Twelve M10 screws of class 12.9 clamp a robot's cast aluminium upper arm to its shoulder reducer. They sit on a 112 mm circle, the first at 15 degrees, and each pulls 32 kN at full torque. The joint has to carry 1540 N m by friction, so I won't lower the torque. The heads are 16 mm across, and directly on the casting they would sink in.

Find a way to bring that force into the aluminium at no more than 100 MPa on average. The arm's inner floor is flat out to a radius of 80 mm from the joint axis and can be machined to suit you. An earth lug and its wire need the middle, out to 25 mm. It's a closed space, dry apart from some grease. 400 robots a year, one such joint in each.

A 16 mm head over an 11 mm hole bears on only 106 mm², so 32 kN makes 300 MPa. The casting would creep and the screws would lose their pull.

One ring under all twelve heads is better than loose washers: nothing can be left out, and the area between screws works too. It runs from 92 to 132 mm in diameter, 10 mm to each side of the screw circle. Less its twelve 11 mm holes it covers 5,900 mm². The total of 384 kN then presses at 65 MPa on average, and the earth lug keeps its room.

C45 takes the 300 MPa under the heads, which is above the yield of mild steel. At 5 mm the ring is thick enough to spread each head's force outward before it meets the aluminium. It is laser-cut flat, tumbled and blackened, with no machining, since the holes only need clearance.

The part in build123d (millimetres):

```python
"""J2 pressure ring. Spreads the force of a reducer's output screws over the aluminium of the upper arm"""

import math
from build123d import *

def circle(pcd, count, start=0.0):
    """Places evenly spaced on a bolt circle."""
    return [polar(pcd / 2, start + 360 * k / count) for k in range(count)]


def polar(radius, angle):
    return radius * math.cos(math.radians(angle)), radius * math.sin(math.radians(angle))


CLEAR = {3: 3.4, 4: 4.5, 5: 5.5, 6: 6.6, 8: 9, 10: 11}
J2_OUT_HOLES = circle(112, 12, 15)
J3_OUT_HOLES = circle(82, 9, 20)
PRESSURE_RING = {"j2": (46, 66), "j3": (31, 51)}
PRESSURE_THICK = 5


def up(z, x=0, y=0):
    return Plane((x, y, z), (1, 0, 0), (0, 0, 1))


def flipped(plane):
    """True where the plane is seen from the back. Places on a plane are always given as (x, y), (x, z) or (y, z)."""
    return plane.z_dir.dot(Vector(1, -1, 1)) < 0


def spots(plane, points):
    return [Plane(plane.from_local_coords((u, -v if flipped(plane) else v, 0)), plane.x_dir, plane.z_dir) for u, v in points]


def seen(plane, outline):
    return [(x, -y, r) for x, y, r in outline[::-1]] if flipped(plane) else outline


def tangents(outline):
    """An outline is a belt laid anticlockwise round circles; a negative radius is a hollow. Gives (centre, radius, normal in, normal out) for each."""
    def normal(a, b):
        angle = math.atan2(b[1] - a[1], b[0] - a[0]) - math.acos((a[2] - b[2]) / math.dist(a[:2], b[:2]))
        return Vector(math.cos(angle), math.sin(angle))
    normals = [normal(a, b) for a, b in zip(outline, outline[1:] + outline[:1])]
    return [(Vector(x, y), r, normals[k - 1], normals[k]) for k, (x, y, r) in enumerate(outline)]


def swing(r, a, b):
    angle = math.degrees(math.atan2(b.Y, b.X) - math.atan2(a.Y, a.X)) % 360
    return angle if r > 0 else angle - 360


def belt(outline):
    """The face inside an outline."""
    if len(outline) == 1:
        return Face(Wire.make_circle(outline[0][2], up(0, *outline[0][:2])))
    arcs, edges = tangents(outline), []
    for (c, r, a, b), (c2, r2, _, _) in zip(arcs, arcs[1:] + arcs[:1]):
        edges.append(Edge.make_three_point_arc(c + a * r, c + a.rotate(Axis.Z, swing(r, a, b) / 2) * r, c + b * r))
        edges.append(Edge.make_line(c + b * r, c2 + b * r2))
    return Face(Wire(edges))


def rod(plane, d, z0, z1):
    return Solid.make_cylinder(d / 2, z1 - z0, plane.offset(z0))


def prism(plane, outline, z0, z1):
    return Solid.extrude(plane.offset(z0) * belt(seen(plane, outline)), plane.z_dir * (z1 - z0))


def disc(r):
    return [(0, 0, r)]


def plate(outline, thick, holes=(), windows=()):
    """A flat piece from z = 0 up; holes are (places, diameter)."""
    add(Solid.extrude(outline if isinstance(outline, Face) else belt(outline), (0, 0, thick)))
    add([rod(p, d, 0, thick) for places, d in holes for p in spots(up(0), places)] + [prism(up(0), w, 0, thick) for w in windows], mode=Mode.SUBTRACT)


joint = "j2"

inner, outer = PRESSURE_RING[joint]
with BuildPart() as ring:
    plate(disc(outer), PRESSURE_THICK, [(J2_OUT_HOLES if joint == "j2" else J3_OUT_HOLES, CLEAR[10])], [disc(inner)])

result = ring.part
```
